This part is the weld-on half of a metal-gasket joint in clean gas lines. Measure back along the axis from the seal crest.

- Crest: unbroken ring on 7.85 mm diameter, 0.4 mm proud, Ra 0.1 µm at most, with no radial scratch. It sinks 0.09 mm into an annealed 316L gasket with a 5.6 mm hole.
- Gasket retainer: clips on an 11.4 mm diameter behind the seal.
- Nut: 9.1 mm bore, pushes forward at 4.8 mm with 9 kN and reaches back to 22.8 mm. Its thread, 12.75 mm minor diameter, must pass over the part.
- Tube: 316L, 6.35 x 0.89 mm, butt-welded without filler, no further back than 35 mm. The weld head grips 5.5 mm of plain tube diameter, clear of the nut.

Inside is 351 bar at room temperature, less when hot, or vacuum, with dry chlorine or silane: Ra 0.13 µm at most, no pockets. Stress beside the weld may reach 115 MPa. We need 100,000 a year, traceable by heat.

Pores or laps would leak, so I turn it from cold-drawn 316L bar, which welds to the tube and is harder than the gasket.

The nut and weld head need 28.3 mm; I use 30.5. An 8.9 mm shank guides the nut with 0.2 mm of play. The 12.65 mm flange clears the thread and gives the nut 49 mm² to bear on, or 184 MPa. A relief down to 8.6 mm keeps the 0.25 mm root radius inside the bore of a centred nut, so the nut sits flat.

The bead has a 0.8 mm radius, which makes a contact 0.74 mm wide. A 30° flare opens the space under the gasket to a straight 4.6 mm bore. The stub's 0.875 mm wall sees 113 MPa at 351 bar, just under the 115 MPa allowed. Its 6.4 mm length leaves about 6.1 mm plain for the weld head.

The bore is honed, the bead polished along its ring, and the whole part electropolished.

The model, in build123d:

```python
"""Gland. Along z, from the weld end at 0 to the bead's crest."""

from math import cos, radians, sin, sqrt, tan
from build123d import *

LENGTH = 30.5
BORE_D = 4.6
STUB_D, STUB_LENGTH = 6.35, 6.4  # butt weld to tube 1/4 x 0.035 in; the end stays square
CONE_ANGLE = 30  # from a plane square to the axis
SHANK_D = 8.9  # face seal 1/4: runs in the nut's 9.1 bore
FLANGE_D, FLANGE_WIDTH = 12.65, 1.8  # face seal 1/4: passes the nut's 9/16-18 thread
HEAD_LENGTH = 4.8  # face seal 1/4: from the bead's crest to the back of the flange
NOSE_D = 11.4  # face seal 1/4: takes the gasket retainer
BEAD_D, BEAD_HEIGHT, BEAD_R = 7.85, 0.4, 0.8  # face seal 1/4: sinks into the gasket
FLARE_ANGLE = 30  # from the gasket's plane, runs from the bead into the bore
RELIEF_WIDTH, RELIEF_DEPTH, RELIEF_ANGLE = 0.9, 0.15, 15  # lets the nut sit flat on the flange
EDGE_R = 0.3
WELD_EDGE_R = 0.1  # only takes the burr off the weld end, inside and outside
STUB_ROOT_R = 0.4
ROOT_R = 0.25  # in the relief
CONE_TOP = STUB_LENGTH + (SHANK_D - STUB_D) / 2 * tan(radians(CONE_ANGLE))
FLANGE_BACK = LENGTH - HEAD_LENGTH
FLANGE_FRONT = FLANGE_BACK + FLANGE_WIDTH
LAND = LENGTH - BEAD_HEIGHT
RELIEF_D = SHANK_D - 2 * RELIEF_DEPTH
RELIEF_START = FLANGE_BACK - RELIEF_WIDTH
RELIEF_FLOOR = RELIEF_START + RELIEF_DEPTH / tan(radians(RELIEF_ANGLE))
BEAD_FOOT_D = BEAD_D + 2 * sqrt(BEAD_R**2 - (BEAD_R - BEAD_HEIGHT) ** 2)
FLARE_D = BEAD_D - 2 * BEAD_R * sin(radians(FLARE_ANGLE))
FLARE_TOP = LENGTH - BEAD_R * (1 - cos(radians(FLARE_ANGLE)))
FLARE_BOTTOM = FLARE_TOP - (FLARE_D - BORE_D) / 2 * tan(radians(FLARE_ANGLE))


def corners(sketch, *places):
    """The sketch's corners at the given (diameter, height) places."""
    return [sketch.vertices().sort_by_distance((d / 2, z))[0] for d, z in places]


def half_section():
    """Radius along x, height above the weld end along y."""
    with BuildSketch() as wall:
        with BuildLine():
            body = Polyline(
                (FLARE_D / 2, FLARE_TOP), (BORE_D / 2, FLARE_BOTTOM), (BORE_D / 2, 0),  # flare and bore
                (STUB_D / 2, 0), (STUB_D / 2, STUB_LENGTH),  # weld stub
                (SHANK_D / 2, CONE_TOP), (SHANK_D / 2, RELIEF_START),  # cone and shank
                (RELIEF_D / 2, RELIEF_FLOOR), (RELIEF_D / 2, FLANGE_BACK),  # relief
                (FLANGE_D / 2, FLANGE_BACK), (FLANGE_D / 2, FLANGE_FRONT),  # flange
                (NOSE_D / 2, FLANGE_FRONT), (NOSE_D / 2, LAND), (BEAD_FOOT_D / 2, LAND),  # nose and land
            )
            ThreePointArc(body @ 1, (BEAD_D / 2, LENGTH), body @ 0)  # sealing bead
        make_face()
        fillet(corners(wall, (SHANK_D, CONE_TOP), (FLANGE_D, FLANGE_BACK), (FLANGE_D, FLANGE_FRONT), (NOSE_D, LAND)), EDGE_R)
        fillet(corners(wall, (BORE_D, 0), (STUB_D, 0)), WELD_EDGE_R)
        fillet(corners(wall, (STUB_D, STUB_LENGTH)), STUB_ROOT_R)
        fillet(corners(wall, (RELIEF_D, FLANGE_BACK), (NOSE_D, FLANGE_FRONT), (BEAD_FOOT_D, LAND)), ROOT_R)
    return wall.sketch


with BuildPart() as gland:
    with BuildSketch(Plane.XZ):
        add(half_section())
    revolve(axis=Axis.Z)

result = gland.part
```
